This gasket seals the open rim of a vacuum pump's oil tank against a flat bracket, holding mineral oil at up to 80 °C and atmospheric pressure, with the oil surface 110 mm above the lowest edge of the opening. From the shaft axis, the tank's opening is 95 mm wide and runs from 65.5 mm below to 80 mm above, with four pockets of 5 mm radius centred 45.5 mm to each side, 66 mm up and 50 mm down; the shared land ends 84 mm up, 73 mm down and 63 mm to each side, or 58 mm between 48 mm down and 64 mm up. Four M6 screws, 57 mm to each side at 78 mm up and 59 mm down, pull the tank onto 11 mm round pads that hold the faces 1.2 mm apart, and 3,000 gaskets are needed a year. The tank's face also has six blind hollows under the gasket, 5.9 mm across, centred 56.5 mm to each side at 69 mm up and at 50.5 and 67.5 mm down.

The pads fix the gap at 1.2 mm, so the thickness follows from the squeeze. Nitrile sheet of 1.5 mm is pressed by 20%, however hard the screws are tightened. The oil's own pressure is only 870 x 9.81 x 0.11 = 0.94 kPa, and nitrile stands mineral oil at 80 °C.

The outline follows the land, and a steel-rule die cuts it in one stroke. The pads need a different answer from ordinary screw holes. A hole 0.3 mm clear of an 11 mm pad would reach 62.8 mm from the centre, and the land ends at 63 mm, which leaves a 0.2 mm thread of rubber. So the sheet is cut away to the outside at all four pads: the two upper corners are missing, and the lower two places are open notches. The seal runs unbroken on the inner side of each.

The narrowest strip, between a lower notch and the pocket beside it, is 3.5 mm wide. The seal is narrower still: the hollow 50.5 mm down runs into the notch, and leaves √(11² + 0.5²) - 5 - 2.96 = 3.05 mm of the tank's face pressing on the rubber beside the pocket. Squeezed by 20%, that still holds oil at 0.94 kPa.

CAD program (build123d, mm):

```python
"""Tank gasket."""

from math import copysign
from build123d import *

TOP, BASE, HALF = 84, -73, 63  # outline of bracket and tank flange
STOP_PAD = 11  # the tank's lugs land on four pads, which set the squeeze of its gasket
TANK_HALF = 51
TANK_FLOOR = -69
RIM_HALF = 58
WALL = 3.5
ROOF = 4
FINS = 8
FIN_PITCH = 16
FIN_MID = 8
FIN_END = FIN_PITCH * (FINS - 1) / 2
TANK_SCREWS = [(x, y) for x in (-57, 57) for y in (78, -59)]
GASKET_T = 1.5


def flat(outline, thickness):
    with BuildPart() as piece:
        extrude(outline, thickness)
    return piece.part


def tank_flange(top):
    with BuildSketch() as outline:
        with Locations((0, FIN_MID)):
            Rectangle(2 * RIM_HALF, 2 * FIN_END)
        for low, high in ((BASE, FIN_MID - FIN_END), (FIN_MID + FIN_END, top)):
            with Locations((0, (low + high) / 2)):
                Rectangle(2 * HALF, high - low)
    return outline.sketch


def tank_mouth():
    low, high = TANK_FLOOR + WALL, TOP - ROOF
    with BuildSketch() as outline:
        with Locations((0, (low + high) / 2)):
            RectangleRounded(2 * (TANK_HALF - WALL), high - low, 4)
        with Locations((0, FIN_MID)), GridLocations(2 * (TANK_HALF - 5.5), 2 * FIN_END + 4, 2, 2):
            Circle(5)  # the outer fins are cored from inside
    return outline.sketch


with BuildSketch() as outline:
    add(tank_flange(TOP))
    add(tank_mouth(), mode=Mode.SUBTRACT)
    notch = STOP_PAD + 0.6
    for x, y in TANK_SCREWS:
        up = notch * (y > 0)
        with Locations((x + copysign(notch / 2, x), y + up / 2)):
            RectangleRounded(2 * notch, notch + up, 5, mode=Mode.SUBTRACT)

result = flat(outline.sketch, GASKET_T)
```
